Datum: rotor axis, +x outboard; z = 0 at the pod's boss faces, positive toward the propeller. Sizes in mm.
- Job: hold a quadcopter's motor and rotor bearings in mesh.
- Pod: four bosses at radius 16.6, at ±40° and ±138°, piloted for 1.7 screws. Seen from the gear, those 40° anticlockwise and 138° clockwise have spigots 2.8 across, 0.7 high.
- Motor: 15.5 round, 12 across flats that face the rotor, 27 long. Axis x = −16.05, front face z = 1.2. It enters from the propeller side and, for repair, comes out that way with its 6.24 pinion on.
- Bearings: two, 3 × 6 × 2, outer faces at z = 0 and 27.4.
- Openings beyond z = 10.6: 8.9 round the rotor axis, 18.7 × 15.2 round the motor.
- Pod's inner wall at z = 0: y = ±13.8 at x = 13.5, ±17.2 at x = 0, ±14.3 at x = −12.6 and ±7.6 at x = −21.2, where it closes in to the neck toward the arm.
- Two 1.3 wires pass at x = −24.7, y = ±2.4, and must stay off the gear at z < 0.
- Loads: 2.1 N thrust toward the propeller, 2.1 N at the teeth, 14 W motor heat.
- 200,000 a year.

Gear mesh depends on the distance between motor and rotor axes, so one piece holds both. I mould it in 30% glass-filled nylon, which stays stiff beside a hot motor.

A 1.2 mm spoked plate joins a bearing tower to a motor sleeve, with a rib from the tower to each screw lug. Two lugs have 2.9 mm recesses for the pod's spigots.

The sleeve grips the can by 0.03 mm a side over its first 2.8 mm only. Below that it runs free and opens to 0.18 mm of clearance a side at its mouth, so the motor pushes in easily. Two 8 mm windows let air reach the can. The plate's 6.8 mm hole passes the pinion.

Bearing seats are 5.96 mm, a light press. The gear-side bearing sits against a shoulder that faces the thrust. The tower's bore narrows toward its middle, so two core pins can draw from opposite ends.

Pairs of fins grip the motor wires and hold them in line, away from the gear.

CAD program (CadQuery, mm):

```python
"""Carrier. Here z runs the other way from the brief's: the pod's boss faces are at z = 54.4, and the propeller lies toward -z."""

import math
import cadquery as cq

DRAFT = 1
PIN_DRAFT = 0.6
RIB_T = 1
MOTOR_WIRE = 1.3
WIRE_Y = 2.4
WIRE_GRIP = 0.1
SMALL_CLEAR = 1.9
SMALL_BOSS = 4
STOUT_LUG = 2.2
MODULE = 0.4
PINION_TEETH = 13
GEAR_TEETH = 67
MESH_PLAY = 0.05
MOTOR_X = -MODULE * (PINION_TEETH + GEAR_TEETH) / 2 - MESH_PLAY
MOTOR_D = 15.5
MOTOR_FLATS = 12
PLATE_LOW, PLATE_HIGH = 53.2, 54.4  # the carrier's plate, on which the motor seats
BEARING_D = 6
BEARING_W = 2
RACE_OUT = 5.2
TOWER_D, TOWER_END = 8.2, 27
SLEEVE_WALL, SLEEVE_END, SLEEVE_GRIP, SLEEVE_WINDOW = 1.1, 41, 2.8, 8
NECK_ANGLE, BEVEL_W, BEVEL_H = 135, 0.7, 3.6  # the sleeve's inboard corners are bevelled to clear the pod's neck
FIN_LOW = 45  # the wires' fins end clear of the pod's lid
CARRIER_D, CARRIER_RING, SPOKE_W, SPOKE_RIB, FIN_T, FIN_END = 29, 1.8, 2.2, 3, 0.9, -25.4
POST_R, POSTS, PEG_D, PEG_H = 16.6, (40, -138, -40, 138), 2.8, 0.7  # four screws; the first two posts locate the carrier by a spigot


def slope(degrees):
    return math.tan(math.radians(degrees))


def posts(angles):
    return [(POST_R * math.cos(math.radians(angle)), POST_R * math.sin(math.radians(angle))) for angle in angles]


def level(z):
    return cq.Workplane("XY", origin=(0, 0, z))


def spin(body, angle):
    return body.rotate((0, 0, 0), (0, 0, 1), angle)


def boss(d, z0, z1, draft=PIN_DRAFT):
    """A drafted boss or bore on the z axis: d across at z0, wider toward z1."""
    height = abs(z1 - z0)
    return cq.Solid.makeCone(d / 2, d / 2 + height * slope(draft), height, cq.Vector(0, 0, z0), cq.Vector(0, 0, z1 - z0))


def rib(length, width, z0, z1, draft=PIN_DRAFT):
    """A drafted block about the z axis: length by width at z0, larger toward z1."""
    more = 2 * abs(z1 - z0) * slope(draft)
    return level(z0).rect(length, width).workplane(offset=z1 - z0).rect(length + more, width + more).loft()


def turned(points):
    """A solid of revolution about z, from (radius, height) points."""
    return cq.Workplane("XZ").polyline(points).close().revolve(360, (0, 0, 0), (0, 1, 0))


def can(grow, z):
    """The motor's section, about its own axis."""
    r, x = MOTOR_D / 2 + grow, MOTOR_FLATS / 2 + grow
    y = math.sqrt(r**2 - x**2)
    return (
        cq.Workplane("XY", origin=(MOTOR_X, 0, z))
        .moveTo(x, y)
        .threePointArc((0, r), (-x, y))
        .lineTo(-x, -y)
        .threePointArc((0, -r), (x, -y))
        .close()
    )


grip_end, rim = PLATE_LOW - SLEEVE_GRIP, MOTOR_D / 2 + SLEEVE_WALL + 0.25

# spoked plate
carrier = level(PLATE_LOW).circle(CARRIER_D / 2).circle(CARRIER_D / 2 - CARRIER_RING).extrude(PLATE_HIGH - PLATE_LOW)
spoke = level(PLATE_LOW).box(CARRIER_D / 2 - 0.5, SPOKE_W, PLATE_HIGH - PLATE_LOW, centered=(False, True, False))
for angle in (*POSTS, 180):
    carrier = carrier.union(spin(spoke, angle))

# lugs
lug = level(PLATE_HIGH).center(POST_R - 1.2, 0).slot2D(2.4 + SMALL_BOSS + 0.4, SMALL_BOSS + 0.4).extrude(-STOUT_LUG)
# a rib from the tower to each lug
lug_rib = rib(POST_R - 5.5, RIB_T + 0.2, PLATE_LOW - SPOKE_RIB, PLATE_HIGH - 0.2).translate((POST_R / 2 + 0.5, 0, 0))
for angle in POSTS:
    carrier = carrier.union(spin(lug, angle)).union(spin(lug_rib, angle))

carrier = carrier.union(boss(TOWER_D, TOWER_END, PLATE_HIGH))
sleeve_low = SLEEVE_WALL + 0.25 - (PLATE_HIGH - SLEEVE_END) * slope(DRAFT)
carrier = carrier.union(cq.Solid.makeLoft([can(SLEEVE_WALL + 0.25, PLATE_HIGH).val(), can(sleeve_low, SLEEVE_END).val()]))

# bevels at the pod's neck
bevel = (
    cq.Workplane("XZ")
    .polyline([(rim - BEVEL_W, PLATE_HIGH), (rim, PLATE_HIGH - BEVEL_H), (rim, PLATE_HIGH)])
    .close()
    .extrude(rim / 2, both=True)
)
for way in (1, -1):
    carrier = carrier.cut(spin(bevel, way * NECK_ANGLE).translate((MOTOR_X, 0, 0)))

# web between tower and sleeve
carrier = carrier.union(rib(6.5, 1, SLEEVE_END + 3, PLATE_HIGH - 0.2).translate((MOTOR_X / 2 + 1.5, 0, 0)))

# fins that grip the motor's wires
fin = rib(3.2, FIN_T - 0.1, FIN_LOW, PLATE_HIGH - 0.2)
for way in (1, -1):
    for side in (1, -1):
        carrier = carrier.union(fin.translate((FIN_END + 1.6, way * WIRE_Y + side * (MOTOR_WIRE - WIRE_GRIP + FIN_T) / 2, 0)))

carrier = carrier.cut(can(-0.03, grip_end - 0.1).extrude(SLEEVE_GRIP + 0.1))
carrier = carrier.cut(can(0.18, SLEEVE_END).extrude(grip_end - SLEEVE_END, taper=DRAFT))

# the pinion passes, and two windows let air along the can
carrier = carrier.cut(level(PLATE_LOW).center(MOTOR_X, 0).circle(6.8 / 2).extrude(PLATE_HIGH - PLATE_LOW))
carrier = carrier.cut(rib(SLEEVE_WINDOW, MOTOR_D + 3, grip_end - 0.6, SLEEVE_END - 1, DRAFT).translate((MOTOR_X, 0, 0)))

seat, waist = BEARING_D / 2 - 0.02, (TOWER_END + PLATE_HIGH) / 2  # seats for 3 x 6 x 2 bearings
carrier = carrier.cut(
    turned([
        (0, TOWER_END),
        (seat + 0.25, TOWER_END),
        (seat, TOWER_END + 0.3),
        (seat, TOWER_END + BEARING_W),
        (RACE_OUT / 2, TOWER_END + BEARING_W),
        (RACE_OUT / 2 - 0.15, waist),
        (RACE_OUT / 2, PLATE_HIGH - BEARING_W),
        (seat, PLATE_HIGH - BEARING_W),
        (seat, PLATE_HIGH - 0.3),
        (seat + 0.25, PLATE_HIGH),
        (0, PLATE_HIGH),
    ])
)

carrier = carrier.cut(level(PLATE_HIGH).pushPoints(posts(POSTS)).circle(SMALL_CLEAR / 2).extrude(-STOUT_LUG))
carrier = carrier.cut(level(PLATE_HIGH).pushPoints(posts(POSTS[:2])).circle((PEG_D + 0.1) / 2).extrude(-PEG_H - 0.1))

result = carrier
```
